- Insulates the windings of a small stepper motor from the stator's iron. One sits on each end of the stack, and both ends should use the same part.
- Datum: the stack's end face and the motor's axis.
- Stack: 17.5 ±0.2 long, eight poles. Each pole is 2.4 wide between its shoe, whose back is 9 from the axis, and the yoke's flat at 12.3. Slot mouths are 0.9.
- Winding: 33 turns of 0.24 wire on each pole, wound in place, building up 1.9 mm.
- At the rear end a board 0.8 thick lies 3.6 above the stack. It has two 1.0 holes, 11.36 to one side of the axis and 4.71 either way across.
- The end caps leave at least 5.8 mm above the stack.
- Insulation class B, 130 °C.
- 4,000 a year.

The part has to line eight narrow slots, hold the wire and carry a board, all in one piece: a moulding. I take heat-stabilised PA6 for class B. The mould parts on the face that lies on the stack, so liners pull one way and walls the other, with 0.5 degree of draft.

The liners are 0.72 thick at the root and reach 8 mm into the slots. Two formers fill 16 of at least 17.3 mm, so they never meet and hold each other off a short stack. Across the gap the wire runs 0.75 clear of the iron.

On each pole a bridge 0.7 thick, with R0.5 edges, turns the wire round the end. With 1.9 of winding the coil ends at 2.6, and the walls at shoe and yoke stand 2.8 high to keep it in.

Two posts of 1.5 carry the board at 3.6, with 0.7 pegs for its holes. They also stand on the front former, where 4.4 mm in all still fits under the cap.

The part in FreeCAD (millimetres):

```python
"""Coil former. z = 0 lies on the stack: the liners reach down into the slots, the walls and the board's posts stand up."""

import math
import FreeCAD as App
import Part
from FreeCAD import Vector

POLES = 8
YOKE, SHOE = 12.3, 9  # from the axis to the yoke's flats and to the back of the pole shoes
POLE_W, SLOT_MOUTH = 2.4, 0.9
HALF_POLE = math.radians(180 / POLES)
FORMER_WALL, FORMER_PLAY, FORMER_DRAFT = 0.72, 0.03, 0.5
FORMER_H, LINER_L, BRIDGE_T, BRIDGE_R = 2.8, 8, 0.7, 0.5
POST_R, POST_D, PEG_D, PEG_H = 12.3, 1.5, 0.7, 0.8
COIL_CORE = POLE_W + 2 * (FORMER_WALL + FORMER_PLAY)
BOARD_LIFT = 3.6
PEGS = [(-POST_R * math.cos(HALF_POLE), side * POST_R * math.sin(HALF_POLE)) for side in (1, -1)]


def spin(points, degrees):
    c, s = math.cos(math.radians(degrees)), math.sin(math.radians(degrees))
    return [(x * c - y * s, x * s + y * c) for x, y in points]


def octagon(flat):
    """The corners of the yoke's polygon, from the distance between the axis and its flats."""
    corner = (flat, flat * math.tan(HALF_POLE))
    return [spin([corner], i * 360 / POLES)[0] for i in range(POLES)]


def shrink(points, distance):
    """Move every side of a counterclockwise outline inwards, keeping sharp corners."""
    normals = []
    for (x1, y1), (x2, y2) in zip(points, points[1:] + points[:1]):
        length = math.hypot(x2 - x1, y2 - y1)
        normals.append(((y1 - y2) / length, (x2 - x1) / length))
    moved = []
    for i, (x, y) in enumerate(points):
        (ax, ay), (bx, by) = normals[i - 1], normals[i]
        k = distance / (1 + ax * bx + ay * by)
        moved.append((x + k * (ax + bx), y + k * (ay + by)))
    return moved


def face(points):
    return Part.Face(Part.makePolygon(points + points[:1]))


def drafted(points, height, draft):
    """A prism from z = 0 to the given height, its sides leaning inwards by the draft."""
    far_points = shrink(points, abs(height) * math.tan(math.radians(draft)))
    near = [Vector(x, y, 0) for x, y in points]
    far = [Vector(x, y, height) for x, y in far_points]
    faces = [face(near), face(far)]
    for i in range(len(near)):
        faces.append(face([near[i - 1], near[i], far[i], far[i - 1]]))
    return Part.Solid(Part.Shell(faces))


def slot_corners(inset):
    """One side of a winding slot, inset from the iron, for the pole along +x: from the slot's mouth to the yoke's corner."""
    shoe, side, yoke = SHOE + inset, POLE_W / 2 + inset, YOKE - inset
    mouth = shoe * math.tan(HALF_POLE) - SLOT_MOUTH / 2 / math.cos(HALF_POLE)
    return [(shoe, mouth), (shoe, side), (yoke, side), (yoke, yoke * math.tan(HALF_POLE))]


def both_sides(corners):
    """The corners of a whole slot: one side, then its image on the next pole."""
    return corners + spin([(x, -y) for x, y in corners[-2::-1]], 360 / POLES)


outer, inner = both_sides(slot_corners(FORMER_PLAY)), both_sides(slot_corners(FORMER_PLAY + FORMER_WALL))
wall = FORMER_PLAY + FORMER_WALL

# the outer wall, and a cheek on each pole shoe
walls = drafted(octagon(YOKE - FORMER_PLAY), FORMER_H, FORMER_DRAFT)
walls = walls.cut(drafted(octagon(YOKE - wall), FORMER_H, -FORMER_DRAFT))
cheek = drafted(
    [outer[0], (outer[0][0], -outer[0][1]), (inner[0][0], -inner[0][1]), inner[0]], FORMER_H, FORMER_DRAFT
)

# the wire is wound over a bridge on each pole
span = Part.makeBox(YOKE - SHOE - wall, COIL_CORE, BRIDGE_T, Vector(SHOE + wall / 2, -COIL_CORE / 2, 0))
span = span.makeFillet(BRIDGE_R, [
    e for e in span.Edges
    if abs(e.CenterOfMass.z - BRIDGE_T) < 1e-6 and abs(abs(e.CenterOfMass.y) - COIL_CORE / 2) < 1e-6
])
liner = drafted(outer + inner[::-1], -LINER_L, FORMER_DRAFT)

parts = []
for i in range(POLES):
    for shape in (cheek, span, liner):
        parts.append(shape.rotated(Vector(0, 0, 0), Vector(0, 0, 1), i * 360 / POLES))

lean = math.tan(math.radians(FORMER_DRAFT))
for x, y in PEGS:
    parts.append(Part.makeCone(POST_D / 2, POST_D / 2 - lean * BOARD_LIFT, BOARD_LIFT, Vector(x, y, 0)))
    parts.append(Part.makeCone(PEG_D / 2, PEG_D / 2 - 5 * lean * PEG_H, PEG_H, Vector(x, y, BOARD_LIFT)))

result = walls.multiFuse(parts).removeSplitter()
Part.show(result)
```
